Wooden pallets of about 28 kg are pushed in by truck along the right side of a robot's base, and need something to lead them in, guide them and stop them. Take x from the base's centre line, y rearward from the robot's column axis and z from the floor. The base offers a flat runner face at x = 321 mm, from y = -873 to 738 and z = 5 to 125; a plate above it overhangs by 4 mm. The runner's 5 mm wall has ten M5 threads at z = 65, every 140 mm from y = -760 to 500. The base's front end is at y = -880.

The pallet's rear end must come to rest at y = 610. An M12 sensor looks out of the runner at y = 560, z = 110; its 17 mm hexagon stands 4 mm out of the face and must neither be covered nor hit. The pallets slide past closely, so nothing may catch them. We need 100 a year.

One strip can do all three jobs if both its ends are bent, so it is laser cut and folded from 6 mm S355. It is 118 mm high and ends 2 mm below the overhanging plate. In front of the base an 80 mm nose turns inward by 32° and leads a crooked pallet onto the straight. At the rear the strip turns out by 80 mm, with its face at y = 610.

A notch 26 mm wide, open at the top, clears the sensor. The hexagon lies 2 mm below the sliding face. The notch is also the weak section: 92 x 6² / 6 = 552 mm³ yields at 196 N m, which is a push of about 4.5 kN at the middle of the stop. S235 would yield at two thirds of that.

Ten M5 countersunk screws, 140 mm apart, hold the strip with their heads below the face. The nose is only 70 mm high, has rounded corners and one 5 mm hole.

The model, in FreeCAD:

```python
"""Pallet guide. Lies on the plinth's side; its nose is bent in to lead the pallet."""

import FreeCAD as App
import Part
from FreeCAD import Vector
from math import cos, radians, sin, tan

PALLET = (1240, 1380, 155)
PALLET_AT = (960, -80)
PLINTH_FRONT = -880
PLINTH_T = 8
FLOOR_GAP, RUNNER_H = 5, 120
UNDER = FLOOR_GAP + RUNNER_H
TOP = UNDER + PLINTH_T
RUNNER_X, RUNNER_W = 301, 40
GUIDE_T, GUIDE_SCREWS = 6, range(-760, 501, 140)
PALLET_STOP, PALLET_STOP_W = PALLET_AT[1] + PALLET[1] / 2, 80  # each guide's rear end is bent out to stop the pallet
SENSOR_Y = PALLET_STOP - 50
SENSOR_Z = 110
CLEAR = {2.5: 2.9, 3: 3.4, 4: 4.5, 5: 5.5, 6: 6.6, 8: 9, 10: 11, 12: 14}
X, Z = Vector(1, 0, 0), Vector(0, 0, 1)


def rounded(outline):
    """A face from corners (point, radius); a radius of 0 leaves the corner sharp."""
    corners = []
    for (a, _), (p, r), (b, _) in zip(outline[-1:] + outline[:-1], outline, outline[1:] + outline[:1]):
        if r:
            u, v = (a - p).normalize(), (b - p).normalize()
            half = u.getAngle(v) / 2
            reach = r / tan(half)
            middle = p + (u + v).normalize() * (r / sin(half) - r)
            corners.append((p + u * reach, middle, p + v * reach))
        else:
            corners.append((p, None, p))
    edges = []
    for (start, middle, end), following in zip(corners, corners[1:] + corners[:1]):
        if middle is not None:
            edges.append(Part.Arc(start, middle, end).toShape())
        edges.append(Part.LineSegment(end, following[0]).toShape())
    return Part.Face(Part.Wire(edges))


def folded(corners, thickness, span):
    """Sheet bent along a line of corners (x, y) or (x, y, inside radius); the metal lies to the left of the line."""
    points = [Vector(c[0], c[1], 0) for c in corners]
    ways = [(b - a).normalize() for a, b in zip(points, points[1:])]
    lefts = [Z.cross(w) for w in (ways[0], *ways, ways[-1])]
    inner = [p + (a + b) * (thickness / (1 + a.dot(b))) for p, a, b in zip(points, lefts, lefts[1:])]
    right_side, left_side = [(points[0], 0)], [(inner[0], 0)]
    for k, corner in enumerate(corners[1:-1], 1):
        small, large = corner[2], corner[2] + thickness
        turns_left = ways[k - 1].cross(ways[k]).z > 0
        right_side.append((points[k], large if turns_left else small))
        left_side.append((inner[k], small if turns_left else large))
    right_side.append((points[-1], 0))
    left_side.append((inner[-1], 0))
    section = rounded(right_side + left_side[::-1])
    section.translate(Z * span[0])
    return section.extrude(Z * (span[1] - span[0]))


GUIDE_Z = FLOOR_GAP + RUNNER_H / 2
GUIDE_X = RUNNER_X + RUNNER_W / 2 + GUIDE_T
GUIDE_END, GUIDE_SPAN = [(GUIDE_X, PALLET_STOP, 8), (GUIDE_X + PALLET_STOP_W, PALLET_STOP)], (FLOOR_GAP, UNDER - 2)


def guide_bores():
    """Countersunk: the heads lie under the face on which the pallet slides."""
    d, sink = CLEAR[5], 11.6
    depth = (sink - d) / 2
    bores = []
    for y in GUIDE_SCREWS:
        head = Part.makeCone(sink / 2 + 1.2, d / 2, depth + 1.2, Vector(GUIDE_X + 1.2, y, GUIDE_Z), X * -1)
        shank = Part.makeCylinder(d / 2, GUIDE_T, Vector(GUIDE_X - depth, y, GUIDE_Z), X * -1)
        bores.append(head.fuse(shank))
    return bores


def guide_strip(start):
    """The strip from the corners start to the stop, with a notch for the sensor."""
    strip = folded([*start, *GUIDE_END], GUIDE_T, GUIDE_SPAN)
    r, top = 13, SENSOR_Z + 26
    a, b = Vector(GUIDE_X, SENSOR_Y - r, SENSOR_Z), Vector(GUIDE_X, SENSOR_Y + r, SENSOR_Z)
    c, d = Vector(GUIDE_X, SENSOR_Y + r, top), Vector(GUIDE_X, SENSOR_Y - r, top)
    notch = Part.Wire([
        Part.Arc(a, Vector(GUIDE_X, SENSOR_Y, SENSOR_Z - r), b).toShape(),
        Part.LineSegment(b, c).toShape(),
        Part.LineSegment(c, d).toShape(),
        Part.LineSegment(d, a).toShape(),
    ])
    return strip.cut(Part.Face(notch).extrude(X * -GUIDE_T))


knee, nose, angle, high = Vector(GUIDE_X, PLINTH_FRONT - 8, 0), 80, 32, FLOOR_GAP + 70
tip = knee + Vector(-sin(radians(angle)), -cos(radians(angle)), 0) * nose
guide = guide_strip([(tip.x, tip.y), (knee.x, knee.y, 8)])
guide = guide.cut(Part.makeBox(2 * GUIDE_X, PLINTH_FRONT + 14 - (tip.y - 10), TOP - high, Vector(0, tip.y - 10, high)))
guide = guide.makeFillet(15, [e for e in guide.Edges if abs(e.Length - GUIDE_T) < 0.01 and e.CenterOfMass.y < tip.y + 5])
out = (knee - tip).cross(Z).normalize()
nose_bore = Part.makeCylinder(5 / 2, GUIDE_T + 2, tip + (knee - tip) * 0.3 + Z * (FLOOR_GAP + 35) + out, out * -1)
guide = guide.cut(guide_bores() + [nose_bore])

result = guide
Part.show(result)
```
